An encoder at the back of a servo motor needs a closed housing that also carries its cable connector. Measured rearward from the joint with the motor, a spigot 84 mm across and 6.5 mm long, with an O-ring of 2 mm cord, enters this part. Four M4 screws hold it on a 95 mm circle at 56°, 124°, 236° and 304°. The encoder is 58 mm across and ends 18 mm behind the joint; its folded lead needs another 15 mm. The connector points straight up with its centre at 20.5 mm. Its 38 mm square plate rests on a gasket whose underside is 64.2 mm above the axis, and its M3 screws are 29.4 mm apart both ways. A 25 mm barrel and solder cups hang down through the opening. The part may reach 60 mm behind the joint. Coolant is sprayed on it, cables tug at the connector, and 20,000 a year are needed.

A cup with a side opening and a boss is a natural die-casting. A380 with walls of about 3 mm gives a stiff seat for the connector, and a slide in the die forms the opening. The outside has 1° of draft.

The cup is 40 mm long. That leaves about 19 mm behind the encoder for the lead, more than the 15 mm asked.

The mouth is turned to 84 mm with a shallow lead-in, so the O-ring slides in without being cut. A collar 90 mm across and 10 mm long backs up this bore, and four ears on it take the M4 screws.

The boss is about 40 mm wide and milled flat at 64.2 mm for the gasket. Its opening is nearly square, with round pillars left in the corners. They hold M3 threads 6 mm deep, so no screw hole opens into the housing. Five fins stand on each side and five below, with low ribs between.

The part in build123d (millimetres):

```python
"""Encoder cover. Z is the motor's axis and +Y is up, toward the connector; the joint is at z = -136, and the rear lies toward -Z."""

from math import cos, radians, sin, tan
from build123d import *

stock = 0.6
m4_hole = 4.5
ramp_h, ramp_l = 0.6, 1.7  # the O-ring's lead-in to ISO 3601-2, under 20 degrees
neck_rear = -136
neck_spigot_r = 42
neck_spigot_length = 6.5
gasket_t, gasket_squeeze = 1, 0.2
gasket_gap = gasket_t - gasket_squeeze
shell_h = 20
signal_shell = dict(d=31.75, plate=38, holes=29.4, barrel=25)  # size 20, 1 1/4-18 UNEF
signal_z = -156.5
signal_top = 85
signal_seat = signal_top - shell_h
cover_r, cover_rear, cover_wall = 41, -176, 3
cover_collar_r, cover_collar_t = 45, 10
cover_boss_w, cover_boss_blend, cover_port_w = 40, 5, 32.6
cover_boss_top = signal_seat - gasket_gap
cover_fin_tip, cover_fin_pitch, cover_rib_angles = 46, 9, (33, 39.5, 46, 52.5)
cover_screw_r, cover_screw_angles, ear_r = 47.5, (56, 124, 236, 304), 5


def polar(r, angle):
    return r * cos(radians(angle)), r * sin(radians(angle))


def square(pitch):
    return [(x * pitch / 2, y * pitch / 2) for x, y in ((1, 1), (-1, 1), (-1, -1), (1, -1))]


def lean(depth, degrees=2):
    """How far a drafted wall leans over its depth."""
    return abs(depth) * tan(radians(degrees))


cover_places = [polar(cover_screw_r, a) for a in cover_screw_angles]


def section(points):
    """A half section through the axis, from corners (r, z) or (r, z, fillet)."""
    with BuildSketch(Plane.XZ) as half:
        Polygon(*(p[:2] for p in points), align=None)
        for r, z, radius in (p for p in points if len(p) == 3):
            fillet(half.vertices().sort_by_distance((r, z, 0))[0], radius)
    return half.sketch


def turned_off(contour, side):
    """What the lathe takes off a contour, on its front (+1) or rear (-1) side."""
    air = side * max(side * z for _, z in contour) + side * 2
    return section([*contour, (contour[-1][0], air), (contour[0][0], air)])


pitches = {2: 0.4, 2.5: 0.45, 3: 0.5, 4: 0.7, 8: 1.25}
tap_drills = {2: 1.6, 2.5: 2.05, 3: 2.5, 4: 3.3, 8: 6.8}


def drill_depth(size, tapped):
    """Depth of the tap drill's full diameter."""
    return tapped + 1.6 * pitches[size]


def drill_point(d):
    return d / 2 / tan(radians(70))


def tapped_hole(size, depth):
    """A blind tapped hole from z = 0 downward."""
    r, drilled = tap_drills[size] / 2, drill_depth(size, depth)
    with BuildPart() as hole:
        revolve(section([(0, 0), (size / 2, 0), (size / 2, -depth), (r, -depth), (r, -drilled), (0, -drilled - drill_point(2 * r))]), Axis.Z)
    return hole.part


def circles(z, places, d):
    with BuildSketch(Plane.XY.offset(z)) as pattern:
        with Locations(*places):
            Circle(d / 2)
    return pattern.sketch


def sharp_corners(sketch):
    """The vertices at which an outline's edges aren't tangent."""
    kinks = []
    for edges in (wire.order_edges() for face in sketch.faces() for wire in face.wires()):
        kinks += [edge @ 0 for k, edge in enumerate(edges) if (edges[k - 1] % 1).get_angle(edge % 0) > 5]
    return [v for v in sketch.vertices() if any((Vector(v) - p).length < 0.01 for p in kinks)]


def deck(height, z):
    """A plane that looks up, toward the connector; its +Y points to the rear."""
    return Plane((0, height, z), x_dir=(1, 0, 0), z_dir=(0, 1, 0))


cover_seat = neck_rear - neck_spigot_length - 0.5
cover_screw_z = neck_rear - cover_collar_t
cover_bore = [(neck_spigot_r + ramp_h, neck_rear), (neck_spigot_r, neck_rear - ramp_l), (neck_spigot_r, cover_seat), (cover_r - cover_wall - 1, cover_seat)]
signal_tap = 6


def cover_room():
    inside, floor = cover_r - cover_wall, cover_rear + cover_wall
    with BuildPart() as room:
        revolve(section([(0, neck_rear + stock), (neck_spigot_r - 0.3, neck_rear + stock), (neck_spigot_r - 0.8, cover_seat + stock),
                         (inside + 0.5, cover_seat + stock), (inside + 0.5 - lean(floor - cover_seat), floor, 1.5), (0, floor)]), Axis.Z)
    return room.part


def cover_port():
    """The opening under the encoder receptacle."""
    with BuildPart() as port:
        with BuildSketch(deck(cover_boss_top + stock, signal_z)) as mouth:
            Rectangle(cover_port_w + 1, cover_port_w)
            with Locations(*square(signal_shell["holes"])):
                Circle(3, mode=Mode.SUBTRACT)
            fillet(mouth.vertices(), 2)
        extrude(amount=-33, taper=1.7)
    return port.part


def cover_outline(z, inset):
    """The cup with its receptacle boss, five fins on each side and below, and low ribs between them."""
    with BuildSketch() as outline:
        Circle(cover_r + 0.2 - inset)
        Rectangle(cover_boss_w + 1 - 2 * inset, cover_boss_top + 4, align=(Align.CENTER, Align.MIN))
        fillet([v for v in sharp_corners(outline) if v.Y < cover_r], cover_boss_blend + inset)
        with PolarLocations(cover_fin_tip - 7.5, 3, 180, 270):
            with GridLocations(0, cover_fin_pitch, 1, 5):
                SlotOverall(16 - 2 * inset, 3.6 - 2 * inset)
        with Locations(*(polar(cover_r - 0.1, side * a + half) for a in cover_rib_angles for side in (1, -1) for half in (0, 180))):
            Circle(1.9 - inset)
        fillet(sharp_corners(outline), 0.5 + inset)
    return Plane.XY.offset(z) * outline.sketch


def cover_casting():
    front = neck_rear + stock
    length, top = front - cover_rear, cover_boss_top + stock
    with BuildPart() as casting:
        loft([cover_outline(front, 0), cover_outline(cover_rear, lean(length, 1))], ruled=True)
        split(bisect_by=deck(top, 0), keep=Keep.BOTTOM)
        # Collar and screw ears
        revolve(section([(0, front), (cover_collar_r, front), (cover_collar_r - 0.3, cover_screw_z, 0.8), (0, cover_screw_z)]), Axis.Z)
        extrude(circles(front, cover_places, 2 * ear_r), cover_screw_z - front, taper=1.5)
        extrude(circles(front, cover_places, m4_hole - 0.3), cover_screw_z - front, taper=3, mode=Mode.SUBTRACT)
        add(cover_room(), mode=Mode.SUBTRACT)
        add(cover_port(), mode=Mode.SUBTRACT)
    return casting.part


with BuildPart() as cover:
    add(cover_casting())
    split(bisect_by=Plane.XY.offset(neck_rear), keep=Keep.BOTTOM)
    split(bisect_by=deck(cover_boss_top, 0), keep=Keep.BOTTOM)
    revolve(turned_off(cover_bore, 1), Axis.Z, mode=Mode.SUBTRACT)
    extrude(circles(neck_rear, cover_places, m4_hole), -cover_collar_t, mode=Mode.SUBTRACT)
    with Locations(deck(cover_boss_top, signal_z)):
        with Locations(*square(signal_shell["holes"])):
            add(tapped_hole(3, signal_tap), mode=Mode.SUBTRACT)

result = cover.part
```
